- Red hook at the tip of a toy crane arm, for catching light things by a loop.
- It hangs on a steel collar 2.9 mm across, between two cheeks 3.1 mm apart. The cheeks start to close together 2.8 mm behind the pivot.
- The pivot, which is the datum, is about 41 mm above the table at its lowest. The hook must hang clear of the table.
- It carries 5 g and should hang upright with it.
- It swings freely under its own weight, without grease.
- Children will tug and bend it, so it should give before it snaps. No sharp edges or points.
- 200,000 a year, at the lowest cost.

A hook that gives before it snaps suggests polypropylene, which also runs dry on steel. The shape is flat, so a plain two-plate mould makes it without slides.

The eye is 6.4 mm across and 2.8 mm thick, with a 3.2 mm bore. That leaves 0.3 mm on the collar and 0.3 mm between the cheeks. The eye's rim reaches 0.4 mm past where the cheeks start to close, but they come in by only 0.1 mm a side there, and the rim's 0.4 mm rounding clears them.

The shank and bowl are 2.6 mm wide and 1.6 mm thick, with rounded edges. At 5 g the inner face of the bowl's side sees about 0.049 x (1.3 x 4 / 1.65 + 1 / 4) = 0.17 MPa, where 1.3 is for the curve, so tugging sets the section, not the payload. Polypropylene yields at some 33 MPa, so I estimate that the hook starts to yield at 33 / 3.4 = 10 N, to be tested.

The bowl's lowest point lies only 0.7 mm off the pivot's vertical, so a load hangs nearly straight. The hook ends 34.9 mm below the pivot, about 6 mm above the table. The gate sits on a small pad on top of the eye.

The model, in build123d:

```python
"""Hook, drawn lying flat: its pivot is the origin, Y points up and Z runs along the collar."""

from math import asin, atan2, cos, degrees, hypot, radians, sin
from build123d import *

EDGE = 0.4
LEAD_IN = 0.3  # chamfer at both ends of the eye's bore
SHANK_D = 2.9
HOOK_W, HOOK_T, HOOK_EDGE = 2.6, 1.6, 0.4
EYE_D, EYE_T, EYE_BLEND = 6.4, 2.8, 1.5
EYE_BORE = SHANK_D + 0.3
GATE_PAD_D, GATE_PAD_H = 1.4, 0.2
SHANK_L, SHANK_R = 20.6, 18
BOWL_CENTRE, BOWL_R = (0.7, -29.6), 4
BILL_ANGLE, BILL_L, BILL_R, HOOK_TIP = 45, 3.9, 7, (-8.1, -28.1)


def polar(radius, angle, about=(0, 0)):
    return about[0] + radius * cos(radians(angle)), about[1] + radius * sin(radians(angle))


def tangent(point, centre, radius):
    """Where a line from the point touches the circle, passing it on the left."""
    x, y = centre[0] - point[0], centre[1] - point[1]
    return polar(radius, degrees(atan2(y, x) + asin(radius / hypot(x, y))) + 90, centre)


knee = (0, -SHANK_L)
heel = tangent(knee, BOWL_CENTRE, BOWL_R)
chin = polar(BOWL_R, -90 - BILL_ANGLE, BOWL_CENTRE)
with BuildPart() as hook:
    with BuildSketch() as outline:
        with BuildLine():
            FilletPolyline((0, 0), knee, heel, radius=SHANK_R)
            ThreePointArc(heel, polar(BOWL_R, -90, BOWL_CENTRE), chin)
            FilletPolyline(chin, polar(BILL_L, 180 - BILL_ANGLE, chin), HOOK_TIP, radius=BILL_R)
            offset(amount=HOOK_W / 2, side=Side.BOTH)
        make_face()
        Circle(EYE_D / 2 - EDGE / 2)
        fillet([v for v in outline.vertices() if -EYE_D / 2 < v.Y < -HOOK_W / 2], EYE_BLEND)
    extrude(amount=HOOK_T / 2, both=True)
    fillet(hook.edges().filter_by(Axis.Z, reverse=True), HOOK_EDGE)
    with BuildPart() as eye:
        Cylinder(EYE_D / 2, EYE_T)
        fillet(eye.edges().filter_by(GeomType.CIRCLE), HOOK_EDGE)
    with BuildSketch(Plane.ZX):
        Circle(GATE_PAD_D / 2)
    extrude(amount=EYE_D / 2 + GATE_PAD_H)
    Hole(EYE_BORE / 2)
    chamfer(hook.edges(Select.LAST).filter_by(GeomType.CIRCLE), LEAD_IN)

result = hook.part
```
